This gear passes 7.1 N m at peak from a floating 2 mm carrier to three 30-tooth planets of module 0.5, 20 degrees, on a 14.25 mm radius in a greased robot joint. From the carrier's rear face, the carrier takes 0 to 2 mm, a closing plate with a 16 mm bore 2.3 to 3.8 mm, the planets 4.05 to 11.05 mm and a fixed thrust washer of 12 mm diameter starts at 11.1 mm; behind, at -0.35 mm, the end of a faster shaft offers a flat ring from 9.4 to 11.2 mm diameter to bear on, and a 6.5 mm tube runs through the middle. The gear and carrier need 0.3 mm of end play together, and 1,500 gears are made a year.

The 14.25 mm radius with 30-tooth planets fixes 27 teeth. Each mesh carries 7.1/(3 x 0.00675) = 351 N, about 300 MPa at the tooth root.

One hobbing pass cuts both gear and spline. The rear 2 mm of the blank is turned down from 14.5 to 13.6 mm first, so the same teeth, topped, press into the carrier, and the full teeth form a shoulder against it.

The steel is 31CrMoV9, nitrided to 60 HRC. There is no quench to distort the teeth, which are cut 0.01 mm thin for backlash.

The length is 11.15 mm, which leaves the 0.3 mm of end play. At the rear only an 11 mm boss, 0.2 mm high, touches the fast shaft, so it stays inside the flat ring. Both ends are ground. The 7 mm bore clears the tube by 0.25 mm.

The model, in build123d:

```python
"""Second sun. The rear end of its teeth is the spline that takes the carrier; a ground boss bears on the end of the faster shaft. z = 0 is the boss's rear face, 0.2 mm behind the carrier's rear face"""

import math
from build123d import *

LENGTH = 59.5
LEAD_IN = 0.3
MAIN_Z = 51.7
SHOULDER_T = 1.4
FLANGE_Z = MAIN_Z - SHOULDER_T
MODULE, PRESSURE_ANGLE = 0.5, 20
THINNING = 0.01  # off each tooth: 6 arcmin of backlash at the output, 9.5 with the play of the planets' bearings
SUN2_TEETH = 27
WASHER_T = 0.2
SUN_PLAY = 0.3
SUN_FLOAT = WASHER_T + SUN_PLAY / 2
CARRIER_Z = 39
CARRIER_T = 2
SPLINE_D, SUN_BORE, SUN_BOSS_D = 13.6, 7, 11
SUN2_Z, SUN2_TOP_Z = CARRIER_Z - WASHER_T, FLANGE_Z - SUN_FLOAT


def tip_d(teeth, shift=0):
    return MODULE * (teeth + 2 + 2 * shift)


def polar(radius, angle):
    return radius * math.cos(math.radians(angle)), radius * math.sin(math.radians(angle))


def spaced(count, start=0):
    return [start + k * 360 / count for k in range(count)]


SUN2_BLANK = [
    (SUN_BORE, SUN2_Z, 0.1), (SUN_BOSS_D, SUN2_Z), (SUN_BOSS_D, CARRIER_Z), (SPLINE_D, CARRIER_Z, LEAD_IN), (SPLINE_D, CARRIER_Z + CARRIER_T),
    (tip_d(SUN2_TEETH), CARRIER_Z + CARRIER_T), (tip_d(SUN2_TEETH), SUN2_TOP_Z, LEAD_IN), (SUN_BORE, SUN2_TOP_Z, LEAD_IN)]


def section(corners):
    """Half section of a turned piece, on Plane.XZ."""
    origin = min(corner[1] for corner in corners)
    with BuildSketch(Plane.XZ) as sketch:
        with BuildLine():
            Polyline([(corner[0] / 2, corner[1] - origin) for corner in corners], close=True)
        make_face()
        for d, z, size in (corner for corner in corners if len(corner) == 3):
            vertex = sketch.vertices().sort_by_distance((d / 2, z - origin, 0))[0]
            chamfer(vertex, size) if size > 0 else fillet(vertex, -size)
    return sketch.sketch


def tooth_arcs(teeth, thickness, inner, outer, ring=False):
    """Involute teeth, the first on +X, as arcs through three points. For a ring these are its gaps."""
    pitch, alpha = MODULE * teeth / 2, math.radians(PRESSURE_ANGLE)
    base = pitch * math.cos(alpha)

    def half(radius):
        roll = math.acos(min(base / radius, 1))
        return math.degrees(thickness / (2 * pitch) + math.tan(alpha) - alpha - math.tan(roll) + roll)

    low, high = (inner, outer - 0.1) if ring else (max(base, inner + 0.15), outer)
    flank = (low, 0.55 * low + 0.45 * high, high)
    arcs = []
    for angle in spaced(teeth):
        up, down = [polar(r, angle - half(r)) for r in flank], [polar(r, angle + half(r)) for r in reversed(flank)]
        arcs += [up, [up[-1], polar(outer, angle), down[0]], down, [down[-1], polar(inner, angle + 180 / teeth), polar(low, angle + 360 / teeth - half(low))]]
    return arcs


def gear_arcs(teeth, shift=0, thinning=THINNING, over=0):
    thickness = MODULE * (math.pi / 2 + 2 * shift * math.tan(math.radians(PRESSURE_ANGLE))) - thinning
    return tooth_arcs(teeth, thickness, tip_d(teeth, shift) / 2 - 2.25 * MODULE, tip_d(teeth, shift) / 2 + over)


def outline(arcs):
    with BuildSketch() as sketch:
        add(Face(Wire([Edge.make_three_point_arc(*arc) for arc in arcs])))
    return sketch.sketch


blank = SUN2_BLANK
teeth = SUN2_TEETH
shift = 0

with BuildPart() as gear:
    revolve(section(blank), Axis.Z)
    extrude(outline(gear_arcs(teeth, shift, over=0.05)), LENGTH, both=True, mode=Mode.INTERSECT)

result = gear.part
```
